This is the lid of a stirrer's housing, under a loose glass top. Millimetres; depths from the lid's top face, x and y from the rotor axis, nose at -y.

- Nominal outline (the edge lies 0.3 outside it): disc R67.5, nose R83.5, flanks 59.2 off axis closing at 12°, coves R18, corners R3 (R7 for housing and gasket).
- Magnets, 42 across, spin at depth 2.2.
- The housing's 1.6 wall presses an oval gasket, 1.8 x 3, from depth 4.35, centred 2.3 inside the outline.
- Screw towers meet the lid at 10.2, at (±37, -57), (±55, 0), (±27, 48); 2.9 screws reach 7.5 in.
- Display 32 x 12 at (0, -70.3), keys 10 x 11.2 at (±25, -65.4), open above.
- A soft frame rises from below: twelve barbs, evenly spaced astride the rear, 1.5 wide, hook 0.5 inside the outline at depth 1; its steps bear at 9.2.
- The glass, as wide as the lid's edge, lies 0.3 above on a glued film, which seals the openings of display and keys. It mustn't slide. A fingertip must lift the 120 card beneath it, centred on the rotor axis. Eight ears on the glass's edge stand 0.6 further out, at 2.5, 6.5, 9.5 and 15.5 thirty-sixths of the way round from the rear, on both sides.

Load 30 N; ethanol wipes.

Glass-filled PBT is stiff and stands ethanol, and injection moulding forms groove, bosses and catches in one shot. The wall is 2 mm, thinned to 1.2 mm over the magnets, which leaves them 1 mm of running gap.

A skirt reaches down to the frame's steps and stiffens the edge against the gasket's push. With an inner lip it forms the gasket's groove. The bosses stop on the towers, so the groove closes to 2.35 mm and squeezes the cord by 22% near the screws.

The skirt tapers by 3° and has a chamfered foot, so it spreads the frame's barbs as they rise. Twelve notches, 3 mm wide, give them ledges, with 0.2 mm of room. Four ramped lugs stand round the glass, clear of its ears. The openings leave 0.5 mm round display and keys, and an 11 mm scoop under the card's edge admits a fingertip. Ribs tie the screw bosses to a ring round the rotor.

The model, in CadQuery:

```python
"""Deck, the housing's lid. Z counts up from the bench, so its top face lies at 26.7; X and Y count from the rotor axis."""

import cadquery as cq
from math import atan2, cos, degrees, hypot, radians, sin, sqrt, tan

FLANK_ANGLE = 12
GLASS = (67.5, 83.5, 59.2, 3, 18)  # its top face
SEAM = (*GLASS[:3], 7, GLASS[4])  # where base, gasket and deck meet
HEIGHT = 30
GLASS_T = 3
FILM_T = 0.3
WALL = 2
GLASS_Z = HEIGHT - GLASS_T
DECK_Z = GLASS_Z - FILM_T
CEILING_Z = DECK_Z - WALL
BEVEL = 0.3
FRAME_PLAY = 0.2
RIBS = 36
RIB_PLACES = [k + 0.5 for k in range(RIBS)]  # in pitches from the rear
LEDGE_Z = 25.5
LEDGE_W = 3
CATCH = 0.8
BARBS = RIB_PLACES[1::3]  # on every third rib
SHEET_D = 120
DISPLAY, DISPLAY_Y = (32, 12, 6), -70.3
KEY_W, KEY_L, KEY_CORNER, KEY_X, KEY_Y = 10, 11.2, 0.8, 25, -65.4
OPENING_PLAY = 0.5
SCOOP_D, SCOOP_H, SCOOP_ANGLE = 11, 3.5, -131
SCOOP = (
    (SHEET_D / 2 - 1) * cos(radians(SCOOP_ANGLE)),
    (SHEET_D / 2 - 1) * sin(radians(SCOOP_ANGLE)),
)
GROOVE_OUT = 1.1
GROOVE_IN = 3.55
LIP_IN = 4.6
BASE_OUT = 1.5
SKIRT_Z, LIP_Z, TOWER_Z = 17.5, 21.5, 16.5  # the deep skirt keeps the gasket from bowing the deck
SKIRT_ANGLE, SKIRT_CHAMFER = 3, 0.3  # its chamfer and taper spread the frame's barbs and lip
LUG_W, LUG_OUT, LUG_PLAY, LUG_Z = 2, 1, 0.1, 27.8  # four lugs stand round the glass, two of them in its coves
LUGS = (-12, -4, 4, 12)  # in pitches of the frame's ribs
DECK_RIB_T = 1.2
DECK_RIB_H = 2
BOSS_D = 5.8
PILOT_D = 2.45
CASE_SCREWS = [(side * x, y) for x, y in [(37, -57), (55, 0), (27, 48)] for side in (1, -1)]
WELL_D, WELL_T = 48, 1.2  # the well over the rotor, and the deck's wall there


def bends(outline, inset):
    """The ends of the right flank's cove and corner, from the disc to the nose."""
    disc, nose, flank, corner = (size - inset for size in outline[:4])
    cove = outline[4] + inset
    angle = radians(FLANK_ANGLE)
    upper = sqrt((disc + cove) ** 2 - (flank + cove) ** 2)
    lower = sqrt((nose - corner) ** 2 - (flank - corner) ** 2)
    points = [
        (flank + cove, upper, disc / (disc + cove)),
        (flank, upper, 1),
        (flank, lower, 1),
        (flank - corner, lower, nose / (nose - corner)),
    ]
    return [
        (k * (out * cos(angle) - along * sin(angle)), -k * (out * sin(angle) + along * cos(angle)))
        for out, along, k in points
    ]


def plan(outline, inset=0, z=0):
    right = bends(outline, inset)
    left = [(-x, y) for x, y in reversed(right)]
    return (
        cq.Workplane("XY", origin=(0, 0, z))
        .moveTo(*right[1])
        .lineTo(*right[2])
        .tangentArcPoint(right[3], relative=False)
        .tangentArcPoint(left[0], relative=False)
        .tangentArcPoint(left[1], relative=False)
        .lineTo(*left[2])
        .tangentArcPoint(left[3], relative=False)
        .tangentArcPoint(right[0], relative=False)
        .tangentArcPoint(right[1], relative=False)
        .close()
        .val()
    )


def loft(outline, *sections):
    """A solid through sections of the outline, each a height and an inset."""
    wires = [plan(outline, inset, z) for z, inset in sections]
    return cq.Workplane(obj=cq.Solid.makeLoft(wires, True))


def drafted(outline, inset, z, height, angle):
    """A prism that narrows away from its plane."""
    return loft(outline, (z, inset), (z + height, inset + abs(height) * tan(radians(angle))))


def cones(bottom, top, height, z, places=((0, 0),)):
    cone = cq.Solid.makeCone(bottom, top, height).moved(cq.Location((0, 0, 0), (0, 0, 1), 90))
    return (
        cq.Workplane("XY", origin=(0, 0, z))
        .pushPoints(places)
        .eachpoint(lambda place: cone.moved(place), True)
    )


def round_base(pitches, out):
    """Places so far outside the outline of the base, X outward, so many pitches of the frame's ribs from the rear."""
    disc, nose = (size - BASE_OUT for size in SEAM[:2])
    right = bends(SEAM, BASE_OUT)
    path = (
        cq.Workplane("XY")
        .moveTo(0, disc)
        .threePointArc((disc, 0), right[0])
        .tangentArcPoint(right[1], relative=False)
        .lineTo(*right[2])
        .tangentArcPoint(right[3], relative=False)
        .tangentArcPoint((0, -nose), relative=False)
        .wire()
        .val()
    )
    places = []
    for pitch in pitches:
        turn = (pitch / RIBS + 0.5) % 1 - 0.5  # negative on the left
        point, along = path.positionAt(abs(2 * turn)), path.tangentAt(abs(2 * turn))
        x, y = point.x - out * along.y, point.y + out * along.x
        angle = degrees(atan2(along.x, -along.y))
        if turn < 0:
            x, angle = -x, 180 - angle
        places.append(cq.Location((x, y, 0), (0, 0, 1), angle))
    return places


def deck_openings():
    display = (
        cq.Sketch()
        .rect(DISPLAY[0] + 2 * OPENING_PLAY, DISPLAY[1] + 2 * OPENING_PLAY)
        .vertices()
        .fillet(OPENING_PLAY)
    )
    key = (
        cq.Sketch()
        .rect(KEY_W + 2 * OPENING_PLAY, KEY_L + 2 * OPENING_PLAY)
        .vertices()
        .fillet(KEY_CORNER + 0.2)
    )
    top = cq.Workplane("XY", origin=(0, 0, DECK_Z))
    windows = top.pushPoints([(0, DISPLAY_Y)]).placeSketch(display).extrude(-(WALL + 0.5), taper=1)
    keys = (
        cq.Workplane("XY", origin=(0, 0, DECK_Z))
        .pushPoints([(KEY_X, KEY_Y), (-KEY_X, KEY_Y)])
        .placeSketch(key)
        .extrude(-(WALL + 0.5), taper=1)
    )
    scoop = (
        cones(SCOOP_D / 2 - 1.5, SCOOP_D / 2, SCOOP_H, DECK_Z - SCOOP_H, [SCOOP])
        .faces("<Z")
        .edges()
        .fillet(1)
    )
    return windows.union(keys).union(scoop)


def deck_lugs():
    # They keep the glass in place while the frame is off; its lip rides over them on their ramps
    crest = (
        drafted(GLASS, -BEVEL - LUG_OUT, LEDGE_Z, LUG_Z - LEDGE_Z, 1)
        .union(drafted(GLASS, -BEVEL - LUG_OUT, LEDGE_Z, -7, 12))
        .cut(drafted(GLASS, -BEVEL - LUG_PLAY, LUG_Z, DECK_Z - LUG_Z, 1))
    )
    return (
        cq.Workplane("XY", origin=(0, 0, LEDGE_Z))
        .pushPoints(round_base(LUGS, BASE_OUT + LUG_OUT))
        .rect(2 * (BASE_OUT + LUG_OUT), LUG_W)
        .extrude(LEDGE_Z - SKIRT_Z, both=True, taper=1)
        .intersect(crest)
    )


def rib_outline(inset, z):
    ring = WELL_D / 2 + WALL + DECK_RIB_T - inset
    half, bend = DECK_RIB_T / 2 - inset, 0.6 + inset
    foot = sqrt((ring + bend) ** 2 - (half + bend) ** 2)
    k = ring / (ring + bend)
    spokes = []
    for x, y in sorted(CASE_SCREWS, key=lambda place: atan2(place[1], place[0])):
        reach = hypot(x, y)
        points = [
            (k * foot, -k * (half + bend)),
            (foot, -half),
            (reach, -half),
            (reach, half),
            (foot, half),
            (k * foot, k * (half + bend)),
        ]
        spokes.append([((a * x - b * y) / reach, (a * y + b * x) / reach) for a, b in points])
    outline = cq.Workplane("XY", origin=(0, 0, z)).moveTo(*spokes[0][1])
    for spoke, following in zip(spokes, spokes[1:] + spokes[:1]):
        outline = (
            outline.lineTo(*spoke[2])
            .lineTo(*spoke[3])
            .lineTo(*spoke[4])
            .tangentArcPoint(spoke[5], relative=False)
            .tangentArcPoint(following[0], relative=False)
            .tangentArcPoint(following[1], relative=False)
        )
    return outline.close().val()


def deck_ribs():
    # A rib round the well, and one from it to each screw boss
    slope = DECK_RIB_H * tan(radians(1))
    wires = [rib_outline(0, CEILING_Z), rib_outline(slope, CEILING_Z - DECK_RIB_H)]
    well = WELL_D / 2 + WALL
    return cq.Workplane(obj=cq.Solid.makeLoft(wires, True)).cut(
        cones(well + slope, well, DECK_RIB_H, CEILING_Z - DECK_RIB_H)
    )


deck = drafted(GLASS, -BEVEL, LEDGE_Z, DECK_Z - LEDGE_Z, 1)
ledges = (
    cq.Workplane("XY", origin=(0, 0, LEDGE_Z))
    .pushPoints(round_base(BARBS, BASE_OUT + BEVEL))
    .rect(2 * (CATCH + FRAME_PLAY), LEDGE_W)
    .extrude(DECK_Z - LEDGE_Z + 1, taper=-1)
)
deck = deck.cut(ledges)  # leaves a ledge for each barb

# The skirt, with its chamfer three times as high as it is wide
skirt_slope = tan(radians(SKIRT_ANGLE))
chamfer_z = SKIRT_Z + 3 * SKIRT_CHAMFER * cos(radians(SKIRT_ANGLE))
deck = deck.union(
    loft(
        GLASS,
        (LEDGE_Z, -BEVEL),
        (chamfer_z, -BEVEL + (LEDGE_Z - chamfer_z) * skirt_slope),
        (SKIRT_Z, -BEVEL + (LEDGE_Z - SKIRT_Z) * skirt_slope + SKIRT_CHAMFER),
    )
)
deck = deck.union(deck_lugs())

# Skirt and lip, with the gasket's groove between them
deck = (
    deck.cut(drafted(SEAM, GROOVE_OUT, SKIRT_Z, CEILING_Z - SKIRT_Z, 0.5))
    .union(drafted(SEAM, GROOVE_IN, CEILING_Z, LIP_Z - CEILING_Z, 1))
    .cut(drafted(SEAM, LIP_IN, LIP_Z, CEILING_Z - LIP_Z, 1))
)

deck = deck.union(deck_ribs()).union(
    cones(BOSS_D / 2, BOSS_D / 2 + 0.15, CEILING_Z - TOWER_Z, TOWER_Z, CASE_SCREWS)
)
deck = deck.edges(
    cq.selectors.BoxSelector((-100, -100, CEILING_Z - 0.01), (100, 100, CEILING_Z + 0.01))
).fillet(0.4)
deck = deck.cut(
    cones(PILOT_D / 2 + 0.05, PILOT_D / 2 - 0.05, CEILING_Z - TOWER_Z + 0.4, TOWER_Z, CASE_SCREWS)
)

# The wall thins over the magnets, and is dished for the scoop
deck = (
    deck.cut(cones(WELL_D / 2 + 1, WELL_D / 2 - 1.5, WALL - WELL_T, CEILING_Z))
    .union(cones(SCOOP_D / 2 - 0.5, SCOOP_D / 2 + 1, SCOOP_H, CEILING_Z - SCOOP_H, [SCOOP]))
    .cut(deck_openings())
)

result = deck
```
